Each stator slot of a 400 V servo motor needs insulation between the coils and the steel. There are nine slots per motor, so 45,000 a year.

Measure from the shaft axis and from the centre lines of the two teeth beside the slot, which stand 40° apart. The tooth flanks lie 3.25 mm from those lines. The undersides of the tooth tips are 19 mm out, and the slot's floor is 26 mm out, square to each tooth. Corners have a 0.5 mm radius. The tips end 5.75 mm from the tooth's line and leave a mouth of 2.2 mm, through which a winding needle must still pass with 1.5 mm of free way. After winding, a wedge 0.5 mm thick, also of plastic, is pushed in lengthwise between the coils and the liner's lips and closes the mouth. Its edges lie 3.8 mm from the teeth's lines.

The stack is 80.5 mm long. At its ends the wire turns over plastic saddles as wide as the tooth between its flanks and 3.5 mm high, whose top edges are rounded by 1 mm. We want 3 mm of creepage from wire to steel. The winding reaches 155 °C.

Folded paper would do for the flat walls, but here the liner must also hook under both tooth tips and stay there while the needle works. A profile that already has the slot's shape does that by itself. PPSU stands 155 °C, and the section can be drawn in long lengths and sawn.

The wall is 0.5 mm. Its outer corners have a 0.7 mm radius, more than the slot's 0.5 mm, so they don't bind. The lips run to 5.8 mm from the tooth's line and so cover the whole underside of each tip. Between them 2.1 mm stay open for the needle. Round the end of a bare lip the path from wire to steel would be only about 0.55 mm, so the liner needs the wedge: it laps each lip by 2 mm, and with the thickness of wedge and lip the path is 0.5 + 2 + 0.5 = 3 mm.

The length is 85.5 mm, 2.5 mm past the steel at each end. Along that overhang and across the wall's thickness, the path from wire to steel is 3 mm. The overhang also ends just where the saddle's rounding begins. But the liner stands 0.5 mm proud of the saddle's side, so a tight wire takes about half of its quarter turn over the liner's edge. The program leaves that edge sharp: the sawn ends must be deburred and their inner edges broken by 0.1 mm, or they may hurt the enamel. That takes 0.1 mm off the path across the wall and would leave 2.9 mm, so the overhang must grow to 2.6 mm and the liner to 85.7 mm: 0.4 + 2.6 = 3 mm.

CAD program (CadQuery, mm):

```python
"""Slot liner."""

import math
import cadquery as cq

SLOTS = 9
STACK = 80.5
TOOTH_W = 6.5
SLOT_IN = 19
SLOT_OUT = 26
HALF_SLOT = 180 / SLOTS
LINER_T, LINER_R, LINER_OVER, LINER_LIP = 0.5, 0.2, 2.5, 5.8  # the lip covers the whole underside of the tooth's tip


def turned(x, y, angle):
    """The point x, y swung about the origin."""
    c, s = math.cos(math.radians(angle)), math.sin(math.radians(angle))
    return x * c - y * s, x * s + y * c


def slot_wall(inset=0):
    """Corners of a slot about +x, from under one tooth's tip to under the next one's."""
    side = [turned(SLOT_IN + inset, -TOOTH_W / 2 - inset, HALF_SLOT), turned(SLOT_OUT - inset, -TOOTH_W / 2 - inset, HALF_SLOT)]
    return [*side, ((SLOT_OUT - inset) / math.cos(math.radians(HALF_SLOT)), 0), *[(x, -y) for x, y in reversed(side)]]


def liner_side(inset):
    x, y = turned(SLOT_IN + inset, -LINER_LIP, HALF_SLOT)
    return [(x, y), *slot_wall(inset), (x, -y)]


length = STACK + 2 * LINER_OVER
liner = cq.Workplane("XY").polyline(liner_side(0) + liner_side(LINER_T)[::-1]).close().extrude(length)

for inset in (0, LINER_T):
    for x, y in slot_wall(inset):
        corner = cq.selectors.NearestToPointSelector((x, y, length / 2))
        liner = liner.edges(corner).fillet(LINER_R + LINER_T - inset)

result = liner
```
